An inductive limit switch on a linear module must see the carriage coming, and this piece is what it sees. Take heights from the extrusion's underside and widths from the module's middle. The carriage's side is 24 mm out, with M4 threads at 45 and 55 high. The switch looks up from 19.5 high, lies between 20 and 28 out, and has a range of 4 mm. The extrusion's top is at 20 and its edge 20 out; the guide block's side is 13.5 out. The switch trips 20 mm before the stroke ends and must stay tripped up to that end and a few millimetres past it. Travel is 255 mm/s, indoors. Five go on each stage, 1,000 a year.

An inductive switch responds best to steel, so I cut the flag from 1.5 mm DC01, bend it once and powder coat it. The upright leg lies on the carriage's side. The lower leg turns inward with its underside 21 mm high: 1.5 mm over the switch, well inside its 4 mm range, and 1 mm over the extrusion. It ends 15 mm from the middle, 1.5 mm short of the guide block, and covers 5.5 of the switch's 8 mm width.

Along the travel it is 28 mm wide. That keeps it over the switch's middle for the 20 mm to the stroke's end and 8 mm beyond. Two plain 4.5 mm holes take the screws. The shape is symmetrical along the travel, so the same flag fits either side of a carriage.

CAD program (CadQuery, mm):

```python
"""Switch flag."""

import cadquery as cq

AXIS = 50  # height of the screw's axis
CLEAR = {3: 3.4, 4: 4.5, 5: 5.5, 6: 6.6}
CAR_W = 48
FLAG_HOLES = 10
SHEET = 1.5
SHEET_R = 2.5  # outer corners
FLAG_W = 28  # it covers the switch from the trip until the carriage would meet its hard stop
FLAG_TOP, FLAG_LOW, FLAG_TIP = 60, 21, 15

FLAG_WALL = (CAR_W + SHEET) / 2


def make_switch_flag():
    """On the carriage's +x side: x out from the module's middle, y up from the extrusion's underside, z along the travel from the carriage's middle."""
    inner, outer = FLAG_WALL - SHEET / 2, FLAG_WALL + SHEET / 2
    section = [
        (outer, FLAG_TOP),
        (outer, FLAG_LOW),
        (FLAG_TIP, FLAG_LOW),
        (FLAG_TIP, FLAG_LOW + SHEET),
        (inner, FLAG_LOW + SHEET),
        (inner, FLAG_TOP),
    ]
    return (
        cq.Workplane("XY")
        .polyline(section)
        .close()
        .extrude(FLAG_W / 2, both=True)
        .edges(cq.selectors.NearestToPointSelector((inner, FLAG_LOW + SHEET, 0)))
        .fillet(SHEET)
        .edges(cq.selectors.NearestToPointSelector((outer, FLAG_LOW, 0)))
        .fillet(2 * SHEET)
        .edges("|X and >Y")
        .fillet(SHEET_R)
        .copyWorkplane(cq.Workplane("YZ", origin=(outer, AXIS, 0)))
        .rarray(FLAG_HOLES, 1, 2, 1)
        .hole(CLEAR[4])
    )


result = make_switch_flag()
```
